- Guides a stool's sliding column at the bottom of the base tube. 3,000 a year.
- Datum: the tube's lower end, depths upward into it.
- Tube: 44.45 mm outside, with a seat 41 mm across and 17 deep. The seat has a lead-in from 42 mm, and a notch 41.8 mm across from 8.8 to 11.95 mm deep.
- Column: 37.8 mm, hard chromed and kept dry, because a friction lock grips it.
- The lock's plate comes up to 5 mm below the tube's end.
- Play on the column 0.20 mm at most.
- Side load 1.3 kN when someone sits off-centre. The column slides a few times a day with the seat empty.
- Must go in after painting and stay put as the column is drawn up and down.

No oil may reach the column, so the bush is acetal, which runs dry on chrome. It is turned from tube in one chucking.

The body is 41.04 mm across and 16 mm long, a light press in the seat. The bore is turned to 38.0 mm, giving 0.20 mm of play, and closes a little once pressed in. A 44 mm flange locates the bush against the tube's end. It is 4 mm thick, which leaves 1 mm above the lock's plate and lengthens the bore to 20 mm. The side pressure is then 1,300/(38 × 20) ≈ 1.7 MPa.

The press fit alone might creep as the column drags on it. A barb 41.7 mm across therefore snaps into the notch. Its slope faces the way in and its square shoulder faces the flange, 9 mm deep, so it goes in easily and does not back out.

CAD program (CadQuery, mm):

```python
"""Lower bush, drawn upside down: the tube's lower end is at z = 0, and depths into the tube run toward -Z."""

import cadquery as cq

bush_d = 41
bush_len = 16
bush_grip = 0.04
flange_d = 44
flange_edge = 0.5
lower_flange = 4
barb_d = 41.7
barb_at = 9
barb_len = 2
column_d = 38
flange = lower_flange

barb = cq.Workplane(
    obj=cq.Solid.makeCone(
        (bush_d + bush_grip) / 2,
        barb_d / 2,
        barb_len,
        pnt=cq.Vector(0, 0, -barb_at - barb_len),
    )
)

result = (
    cq.Workplane("XY")
    .circle(flange_d / 2)
    .extrude(flange)
    .union(cq.Workplane("XY").circle((bush_d + bush_grip) / 2).extrude(-bush_len))
    .edges("<Z or >Z")
    .chamfer(flange_edge)
    .union(barb)
    .faces(">Z")
    .workplane(origin=(0, 0, 0))
    .hole(column_d)
)
```
